Close a sealed box in a pool robot, tight at 2.5 m; 20,000 yearly. Datum: x from the middle, y from the roller axis rearward, z from the box's rim. Mirrored unless noted.

Box room: x ±110, y 19 to 59, plus a stem x ±49 to a round end at y 199. A 3 mm seal cord runs 3.4 outside it, 0.7 proud, pushing 1.1 N/mm. Screws (2.9): (20, 10.6), (64, 10.6), (113.3, 14), (118.4, 50), (104, 67.4), (68, 67.4), (57.4, 102), (57.4, 144), (48.7, 180.4), (25.2, 201.6).

Stem contents reach z 42. At y 164 a round gland, 35.9 across, stands from z 35 to 43, O-ring (2 mm cord on 33) at 39.5; its plate screws up at x 27, z 35. One M12 socket, flat at 11, faces forward at x 33, z 34.

The box, 1.7 kg, hangs by 3.5 screws at (84, -1) and (63, 164), seats at z 3. The front seats are bosses of the robot's top shell, 7 across, which the lid must locate. Floats sit at x 70 and 94, y 39.

The lid is a 3 mm plate that follows the seal. Over the stem it rises into a hood with 2.5 mm walls, because battery, board and pump stand higher than the rim.

Between screws the cord tries to lift the plate: over 44 mm it pushes with 48 N. A rib 8 mm high therefore runs right above the cord on both wings. Over the stem the hood's walls do that work. Four ribs on the roof stiffen it against 25 kPa. Spigots below the wings place the lid in the box.

The gland's bore is 36 mm with a wide lead-in from below, so the O-ring slides in without being cut. It is squeezed by about a fifth. The socket's hole has a flat, which sets the way its plug points. One pin slide forms it.

Ears outside the seal take the four hanging screws, and four pegs hold the floats. PC-ABS, injection moulded, matches the rigid seal face needed here.

The part in FreeCAD (millimetres):

```python
"""Box lid. x and y are the brief's; z is from the pool floor, so the box's rim is at BOX_Z."""

import math
import FreeCAD as App
import Part
from FreeCAD import Vector

SIDES = (1, -1)  # left, right
DRAFT = 0.6
DRIVE_Y = 32
PUMP_Y = 164
BOX_WALL, BOX_Z, LID_T = 2.5, 147, 3
MOTOR_OFFSET = 7
MOTOR_FACE_X = 76
MOTOR_Y = DRIVE_Y + MOTOR_OFFSET
TROUGH_X = 110
TROUGH_HALF = 20
STEM_X = 49
STEM_Y = 150
CEILING_Z = 189.5
GROOVE = (1.5, 5.3)
SCREW_OUT = 8.4
LID_SPOTS = [*((x, MOTOR_Y - TROUGH_HALF, -90) for x in (20, 64)), (TROUGH_X - 2.1, MOTOR_Y - TROUGH_HALF + 1.4, -50), (TROUGH_X, 50, 0),
             *((x, MOTOR_Y + TROUGH_HALF, 90) for x in (104, 68)), *((STEM_X, y, 0) for y in (102, 144)),
             *((STEM_X * math.cos(math.radians(a)), STEM_Y + STEM_X * math.sin(math.radians(a)), a) for a in (32, 64))]
LID_SCREWS = [(s * (x + SCREW_OUT * math.cos(math.radians(a))), y + SCREW_OUT * math.sin(math.radians(a))) for s in SIDES for x, y, a in LID_SPOTS]
RIM, RIM_H, RIM_X = (2.3, 4.5), 8, 17  # the rib over the cord on each wing of the lid, from RIM_X outward
FRONT_EARS = [(s * 84, -1) for s in SIDES]
REAR_EARS = [(s * 63, PUMP_Y) for s in SIDES]
PORT_X, PORT_Z, HOOD_Y = 33, 181, 57.5
PORT_HOLE, PORT_FLAT = 12.2, 11.2  # a D hole, which sets the way that the plug points
FLOAT_X = 82
FLOAT_PEGS = 24
PUMP_FACE_Z = 180
PLATE_T = 2
PUMP_BOSS_X = 27
GLAND_Z = PUMP_FACE_Z + PLATE_T
GLAND_D = 35.9
SMALL_CLEAR, SMALL_PILOT, SMALL_BOSS = 3.4, 2.3, 6.2
LARGE_CLEAR = 4.2
LARGE_BOSS = 7.4


def tan(degrees):
    return math.tan(math.radians(degrees))


def outline(points, radii, z):
    """A closed wire at height z with square corners, and a radius at each corner that has one."""
    corners = [Vector(x, y, z) for x, y in points]
    starts, mids, ends = [], [], []
    for i, (corner, r) in enumerate(zip(corners, radii)):
        u = (corners[i - 1] - corner).normalize()
        v = (corners[(i + 1) % len(corners)] - corner).normalize()
        starts.append(corner + u * r)
        mids.append(corner + (u + v) * (r * (1 - math.sqrt(0.5))))
        ends.append(corner + v * r)
    edges = []
    for i, r in enumerate(radii):
        if r:
            edges.append(Part.Arc(starts[i], mids[i], ends[i]).toShape())
        edges.append(Part.LineSegment(ends[i], starts[(i + 1) % len(corners)]).toShape())
    return Part.Wire(edges)


def oblong(width, depth, r, at=(0, 0, 0)):
    x, y, z = at
    corners = [(x + s * width / 2, y + t * depth / 2) for s, t in ((-1, -1), (1, -1), (1, 1), (-1, 1))]
    return outline(corners, [r] * 4, z)


def slot(a, b, r, z):
    """A slot's outline at height z, with its ends centred on a and b."""
    a, b = Vector(*a, z), Vector(*b, z)
    along = (b - a).normalize() * r
    side = Vector(-along.y, along.x, 0)
    return Part.Wire([
        Part.LineSegment(a - side, b - side).toShape(),
        Part.Arc(b - side, b + along, b + side).toShape(),
        Part.LineSegment(b + side, a + side).toShape(),
        Part.Arc(a + side, a - along, a - side).toShape(),
    ])


def loft(*wires):
    return Part.makeLoft(list(wires), True, True)


def plate(wire):
    return Part.Face(wire).extrude(Vector(0, 0, LID_T))


def post(d, root, tip, x, y):
    """A drafted boss or pocket along z: d across at its tip, wider at its root."""
    radii = (d / 2 + abs(tip - root) * tan(DRAFT), d / 2)
    bottom, upper = radii if root < tip else radii[::-1]
    return Part.makeCone(bottom, upper, abs(tip - root), Vector(x, y, min(root, tip)))


def bore(d, a, b, x, y):
    """A straight hole or rod along z."""
    return Part.makeCylinder(d / 2, abs(b - a), Vector(x, y, min(a, b)))


def pilot(d, mouth, end, x, y):
    """A cored hole for a tapping screw: d across at its mouth."""
    return post(d - 2 * abs(end - mouth) * tan(DRAFT), mouth, end, x, y)


def rib(length, thick, root, tip, x, y):
    """A drafted wall, long in x: its sizes hold at its tip."""
    more = 2 * abs(tip - root) * tan(DRAFT)
    return loft(oblong(length + more, thick + more, 0, (x, y, root)), oblong(length, thick, 0, (x, y, tip)))


def box_plan(out, z):
    """The T of the box, that far outside its room: the drives lie across it, battery and pump in its stem."""
    front, back, end = MOTOR_Y - TROUGH_HALF - out, MOTOR_Y + TROUGH_HALF + out, STEM_Y + STEM_X + out
    half = [(TROUGH_X + out, front), (TROUGH_X + out, back), (STEM_X + out, back), (STEM_X + out, end)]
    radii = [6 + out, 6 + out, 12 - out, STEM_X - 1 + out]
    return outline(half + [(-x, y) for x, y in half[::-1]], radii + radii[::-1], z)


def hood_plan(out, z):
    x, front, end = STEM_X + out, HOOD_Y - out, STEM_Y + STEM_X + out
    return outline([(x, front), (x, end), (-x, end), (-x, front)], [6 + out, x - 1, x - 1, 6 + out], z)


def hood_block(out, height):
    return loft(hood_plan(out, BOX_Z), hood_plan(out - height * tan(DRAFT), BOX_Z + height))


def trough_plan(out, z):
    return oblong(2 * (TROUGH_X + out), 2 * (TROUGH_HALF + out), 6 + out, (0, MOTOR_Y, z))


def wing_rib(inner, outer, z, height, start):
    """A wall that follows both ends of the trough from x = start outward."""
    wall = loft(trough_plan(outer, z), trough_plan(outer - abs(height) * tan(1.5), z + height))
    wall = wall.cut(loft(trough_plan(inner, z), trough_plan(inner + abs(height) * tan(1), z + height)))
    return wall.cut(rib(2 * start, 80, z + height, z, 0, MOTOR_Y))


def port_hole():
    """A round hole with one flat, through the hood's front wall."""
    y = HOOD_Y + (PORT_Z - BOX_Z) * tan(DRAFT)
    hole = Part.makeCylinder(PORT_HOLE / 2, BOX_WALL + 1.5, Vector(PORT_X, y + 0.5, PORT_Z), Vector(0, -1, 0))
    corner = Vector(PORT_X + PORT_FLAT - 1.5 * PORT_HOLE, y - 5, PORT_Z - PORT_HOLE / 2 - 1)
    return hole.common(Part.makeBox(PORT_HOLE, 10, PORT_HOLE + 2, corner))


top, roof, r = BOX_Z + LID_T, CEILING_Z + BOX_WALL, GLAND_D / 2 + 0.05

room = hood_block(0, CEILING_Z - BOX_Z)
room = room.cut(post(GLAND_D + 4.6, roof, GLAND_Z + 0.5, 0, PUMP_Y))
for s in SIDES:
    room = room.cut(post(SMALL_BOSS, roof, GLAND_Z, s * PUMP_BOSS_X, PUMP_Y))

hood = hood_block(BOX_WALL, roof - BOX_Z)
hood = hood.makeFillet(2.5, [e for e in hood.Edges if e.BoundBox.ZMin > roof - 0.1])

parts = [plate(box_plan(GROOVE[1] + 1.5, BOX_Z))]
parts += [bore(8, BOX_Z, top, x, y) for x, y in LID_SCREWS]
parts += [plate(slot((x, y), (x, y + 14), 9, BOX_Z)) for x, y in FRONT_EARS]
parts.append(plate(slot(REAR_EARS[1], REAR_EARS[0], 6, BOX_Z)))
parts.append(wing_rib(*RIM, top, RIM_H, RIM_X))
parts.append(wing_rib(-1.9, -0.1, BOX_Z, -3.5, MOTOR_FACE_X + 6))  # spigots: they place the lid in the box
for x, y in FRONT_EARS:  # sockets for the top shell's bosses
    socket, pocket = [
        loft(slot((x - 0.3, y), (x + 0.3, y), width / 2, top),
             slot((x - 0.3, y), (x + 0.3, y), width / 2 - 2.5 * tan(taper), top + 2.5))
        for width, taper in ((LARGE_BOSS + 3.4, 2), (LARGE_BOSS - 0.2, -6))
    ]
    parts.append(socket.cut(pocket))
parts += [rib(2 * STEM_X - 2, 1.7, roof - 1, roof + 8, 0, y) for y in range(66, 121, 18)]  # against the water's pressure
parts += [post(3.8, top - 1, top + 14, s * FLOAT_X + t * FLOAT_PEGS / 2, MOTOR_Y) for s in SIDES for t in SIDES]
lid = hood.multiFuse(parts).removeSplitter()
lid = lid.cut(room)

holes = [bore(SMALL_CLEAR, BOX_Z, top, x, y) for x, y in LID_SCREWS]
holes += [bore(LARGE_CLEAR, BOX_Z, top, x, y) for x, y in FRONT_EARS + REAR_EARS]
holes.append(Part.makeCone(r + 0.9, r + 0.09, 2.2, Vector(0, PUMP_Y, GLAND_Z)))
holes.append(Part.makeCone(r + 0.09, r, roof - GLAND_Z - 2.2, Vector(0, PUMP_Y, GLAND_Z + 2.2)))
holes += [pilot(SMALL_PILOT, GLAND_Z, CEILING_Z + 0.8, s * PUMP_BOSS_X, PUMP_Y) for s in SIDES]
holes.append(port_hole())
for hole in holes:
    lid = lid.cut(hole)

result = lid.removeSplitter()
Part.show(result)
```
